A rubber gasket that clamps tyre valves needs a firm front wall, and this part gives it one at the mouth of a hand-held connector. From the body's front shoulder, 18.4 mm across, a nose projects 3 mm: 14.1 mm in diameter for the first 0.6 mm, 15.3 mm for the next 1.4 mm and 14.9 mm at the end, and there the gasket, 12 mm outside and 7.9 mm bore, presses forward with up to 150 N. Valve stems of 7.7 mm must enter, as must a ball needle whose 8.2 mm knurl starts 3.1 mm ahead of the shoulder; it gets dropped on garage floors, and yearly demand is 100,000.

The gasket's thrust tries to push the cap off and to dish its front. I mould it in PA6-GF30, in a plain two-plate mould, and weld it to the body ultrasonically.

- **Bore 15 mm, 3 mm deep.** The nose's 15.3 mm band is 0.3 mm too large and melts as the cap goes home. The weld is about π × 15.3 × 1.4 = 67 mm², so 150 N shears it at 2.2 MPa.
- **Front wall 1.5 mm.** The gasket bears at a mean radius of 5.2 mm and the wall is held at 7.5 mm. Bending is about 150 × 2.3 / 17.7 = 20 MPa, low for this material.
- **Opening 8.6 mm.** It passes the 8.2 mm knurl, and leaves only 0.45 mm a side round a valve for the rubber to creep into.
- **Outside 18.4 mm,** flush with the body at the joint, with a rounded front edge.

The model, in FreeCAD:

```python
"""Chuck cap."""

from math import radians, tan
import FreeCAD as App
import Part
from FreeCAD import Vector

DRAFT = 1.5
CHUCK_FRONT_D = 18.4
SEAM_X, NOZZLE_X, NOZZLE_WALL, NOZZLE_BORE = 22, 26.5, 1.5, 8.6
NOSE_D = 15


def post(d, height, draft=0):
    """A round post or hole along z, d across at its start, that narrows by the draft toward its end."""
    if draft:
        return Part.makeCone(d / 2, d / 2 - height * tan(radians(draft)), height)
    return Part.makeCylinder(d / 2, height)


length = NOZZLE_X - SEAM_X
cap = post(CHUCK_FRONT_D, length, DRAFT)
front_edges = [e for e in cap.Edges if e.BoundBox.ZMin > length / 2]
cap = cap.makeFillet(0.7, front_edges)
result = cap.cut(post(NOSE_D, length - NOZZLE_WALL)).cut(post(NOZZLE_BORE, length))
Part.show(result)
```
